Needed 2,000 times a year, this part of a folding fruit basket lies flat inside an 18 mm thick upright frame, and when swung level becomes a bowl at least 50 mm deep for 2 kg of fruit up to 90 mm across, with no gap over 20 mm. Taking the swing axis as datum, the frame's apple-shaped opening has flats at ±105 mm, reaches 87 mm up and 91.2 mm down, and dents in to 75.3 mm at bottom centre; this part folds into it with its rear up; 1.5 mm spacers sit on the flats, and a 4 mm wood screw on the axis enters this part 10 mm at each side. With the part level, the frame's rail passes under its middle with its top 75.3 mm below the axis, ready to carry the load through a 1 mm pad; folding may take 10 N, the kitchen air is damp at times, and the shop has no scroll saw and no full-depth router cutter under 3 mm.

A rigid bowl cannot lie flat, so one spiral cut turns an 18 mm pine board into rim, three turns and floor, all in one piece. The laser cuts it 1.5 mm wide; a 3 mm router kerf would cost 12 mm of floor each way.

The strip is 6 mm wide and about 1.4 m long, soft enough to twist until the floor meets the rail: 75.3 - 9 - 1 = 65 mm down. The sunk shape is elastic, and the part is flat when free. The rail, not the strip, carries the fruit.

The front of the first turn sinks clear of the rim and is pressed outward across its grain, so it is 10.5 mm wide. Two hard 90 mm fruit side by side can still jam and crack it.

The rim is 1.5 mm smaller than the opening, so its corners clear as it swings. The 2.5 mm pilots stop just under 3 mm short of the well. The laser starts in the 13 mm hole at the rear of the floor.

CAD program (FreeCAD, mm):

```python
"""Bowl."""

import FreeCAD as App
import Part
from FreeCAD import Vector
from math import cos, radians, sin

BOARD = 18
EASE_R = 1
OPENING = (87, [(110, 46), (107, 68), (55, 88), (124, 115), (70, 147), (36, 216)])
WELL = (71, [(102, 35), (75, 80), (100, 115), (37, 212)])  # the first turn of the kerf
PIVOT_Z, SWING_GAP = 118, 1.5
TURNS, PITCH = 3, 7.5
KERF = 1.5  # square to the board, where a scroll saw leaves a finer, bevelled one
STRIP_W = PITCH - KERF  # its edges are only broken by sanding
FRONT_GAIN = 4.5  # the first turn is this much wider at the front, where fruit presses it outward across its grain
ENTRY_D = 13  # the cut begins in this hole in the floor, which also keeps it from splitting on
SAG = [(5, 5), (5, 4), (0.5, 4.5), (5, 3), (4, 5), (1.5, 5), (4.5, 3.5), (3.5, 3.5), (3.5, 2.5), (2.5, 5), (2, 0.5), (1, 0.5)]
SAG_PAIRS, SAG_SLANT = 4, 3  # pairs of lines in a twelfth; how far their ends lead and lag
SAG_LINES = 2 * SAG_PAIRS * len(SAG)
PIVOT_FLAT, FLAT_BLEND = 105, 15  # x of the flat that the spacer bears on
PILOT_D, PILOT_DEPTH = 2.5, 10
UP = Vector(0, 0, 1)


def tangent_arcs(top, arcs):
    """A line of arcs, each a radius and a clockwise sweep, that sets out to the right from the axis."""
    line = []
    x, y, heading = 0, top, 0
    for radius, sweep in arcs:
        halfway, end = [
            Vector(
                x + radius * (sin(radians(angle)) - sin(radians(heading))),
                y + radius * (cos(radians(angle)) - cos(radians(heading))),
                0,
            )
            for angle in (heading + sweep / 2, heading + sweep)
        ]
        line.append(Part.Arc(Vector(x, y, 0), halfway, end).toShape())
        x, y, heading = end.x, end.y, heading + sweep
    return line


def dent_radius(radii, ends):
    """Radius of the hollow arc that joins both halves at the dent, negative as it turns the other way."""
    across = [sin(radians(b)) - sin(radians(a)) for a, b in zip((0, *ends), ends)]
    return sum(r * x for r, x in zip(radii, across)) / sin(radians(ends[-1]))


def board(line):
    """The wood inside a closed line, which lies flat about its middle plane."""
    face = Part.Face(Part.Wire(line))
    return face.extrude(UP * BOARD).translated(Vector(0, 0, -BOARD / 2))


def opening(inset=0):
    """The frame's opening, less an inset, with a flat square to the axis at each pivot."""
    top, arcs = OPENING
    radii, ends = zip(*arcs)
    radii = [radius - inset for radius in radii]
    half = list(zip(radii, [b - a for a, b in zip((0, *ends), ends)]))
    dent = (dent_radius(radii, ends), 2 * (180 - ends[-1]))
    line = tangent_arcs(top - inset, [*half, dent, *half[::-1]])
    # One arc across the axis at the top
    right, left = line[0], line[-1]
    crown = Part.Arc(
        left.valueAt(left.FirstParameter),
        Vector(0, top - inset, 0),
        right.valueAt(right.LastParameter),
    ).toShape()
    flat = PIVOT_FLAT - inset
    shape = board([crown, *line[1:-1]]).common(
        Part.makeBox(2 * flat, 2 * PIVOT_Z, 2 * BOARD, Vector(-flat, -PIVOT_Z, -BOARD))
    )
    corners = [
        edge
        for edge in shape.Edges
        if abs(abs(edge.CenterOfMass.x) - flat) < 1e-5 and abs(edge.CenterOfMass.z) < 1e-5
    ]
    return shape.makeFillet(FLAT_BLEND - inset, corners)


def one_turn(set_back):
    """Radius and sweep of each arc in a turn of the kerf. The two at the rear left are eased so that it ends one pitch further in,
    and shorter arcs at the sides set its front back."""
    radii, ends = zip(*WELL[1])
    sweeps = [b - a for a, b in zip((0, *ends), ends)]
    across = [sin(radians(end)) - sin(radians(end - sweep)) for end, sweep in zip(ends, sweeps)]
    down = [cos(radians(end - sweep)) - cos(radians(end)) for end, sweep in zip(ends, sweeps)]
    radii = [*radii[:2], radii[2] - set_back / down[2], radii[3]]
    dent = dent_radius(radii, ends)
    ease = PITCH / (across[0] * down[1] - across[1] * down[0])
    left = [radii[0] + ease * across[1], radii[1] - ease * across[0], *radii[2:]]
    return list(zip([*radii, dent, *left[::-1]], [*sweeps, 2 * (180 - ends[-1]), *sweeps[::-1]]))


def spiral(inset, turns=1, first=0):
    """A line that runs an inset inside the middle of the kerf, in the flat board, from the start of one of its turns."""
    arcs = [
        (radius - inset - turn * PITCH, sweep)
        for turn in range(first, first + turns)
        for radius, sweep in one_turn(FRONT_GAIN if turn else 0)
    ]
    return tangent_arcs(WELL[0] - inset - first * PITCH, arcs)


strip_middle = spiral(PITCH / 2, TURNS)
strip_length = sum(arc.Length for arc in strip_middle)
strip_inside = spiral(-KERF / 2, TURNS, first=1)


def strip_edge(share, side):
    """A point on the flat strip's outer (1) or inner (-1) edge, at a share of its length."""
    along = share * strip_length
    for arc in strip_middle:
        if along < arc.Length + 1e-6:
            break
        along -= arc.Length
    parameter = arc.FirstParameter + along / arc.Curve.Radius
    square = UP.cross(arc.tangentAt(parameter))
    at = arc.valueAt(parameter) + square * (side * STRIP_W / 2)
    if side > 0:
        return at
    vertex = Part.Vertex(at)
    circle = min(strip_inside, key=lambda edge: edge.distToShape(vertex)[0]).Curve
    center = circle.Center
    return center + (at - center).normalize() * circle.Radius


def sag_lines():
    """Inner end, outer end and downward angle of each line along which the strip gives."""
    angles = [angle / SAG_PAIRS for down, up in SAG for angle in (down, -up) * SAG_PAIRS]
    slant = SAG_SLANT / strip_length
    return [(*(strip_edge((n + 0.5) / SAG_LINES + side * slant * (-1) ** n, side) for side in (-1, 1)), angle)
            for n, angle in enumerate(angles)]


# Where the wood beyond so many of those lines hangs; beyond them all, the floor
sunk = [App.Placement()]
for inner, outer, angle in sag_lines():
    sunk.append(sunk[-1] * App.Placement(Vector(0, 0, 0), App.Rotation(outer - inner, angle), inner))

# Rim
bowl = opening(SWING_GAP)
bowl = bowl.makeFillet(
    EASE_R, [edge for edge in bowl.Edges if abs(abs(edge.CenterOfMass.z) - BOARD / 2) < 1e-5]
)
for side in (1, -1):
    pilot = Part.makeCylinder(
        PILOT_D / 2, PILOT_DEPTH, Vector(side * (PIVOT_FLAT - SWING_GAP), 0, 0), Vector(-side, 0, 0)
    )
    bowl = bowl.cut(pilot)
well = [
    *spiral(-KERF / 2),
    Part.LineSegment(
        Vector(0, WELL[0] + KERF / 2 - PITCH, 0), Vector(0, WELL[0] - KERF / 2, 0)
    ).toShape(),
    Part.Arc(
        Vector(0, WELL[0] - KERF / 2, 0), Vector(-KERF / 2, WELL[0], 0), Vector(0, WELL[0] + KERF / 2, 0)
    ).toShape(),  # the kerf's round end
]
bowl = bowl.cut(board(well))

# Turns, through three sections to a line
sections = []
half_board = UP * (BOARD / 2)
for n in range(3 * SAG_LINES + 1):
    inner, outer = (strip_edge(n / (3 * SAG_LINES), side) for side in (-1, 1))
    corners = [inner - half_board, outer - half_board, outer + half_board, inner + half_board]
    place = sunk[(n + 1) // 3]
    sections.append(Part.makePolygon([place.multVec(corner) for corner in corners], True))
bowl = bowl.fuse(Part.makeLoft(sections, True, False, False, 8))

# Floor
floor_top = WELL[0] - KERF / 2 - TURNS * PITCH
entry = Vector(0, WELL[0] - (TURNS + 1) * PITCH + (KERF - ENTRY_D) / 2, -BOARD)
floor = board([
    *spiral(KERF / 2, first=TURNS),
    Part.LineSegment(Vector(0, floor_top - PITCH, 0), Vector(0, floor_top, 0)).toShape(),
]).cut(Part.makeCylinder(ENTRY_D / 2, 2 * BOARD, entry))
floor.Placement = sunk[-1] * floor.Placement
bowl = bowl.fuse(floor)

result = bowl
Part.show(result)
```
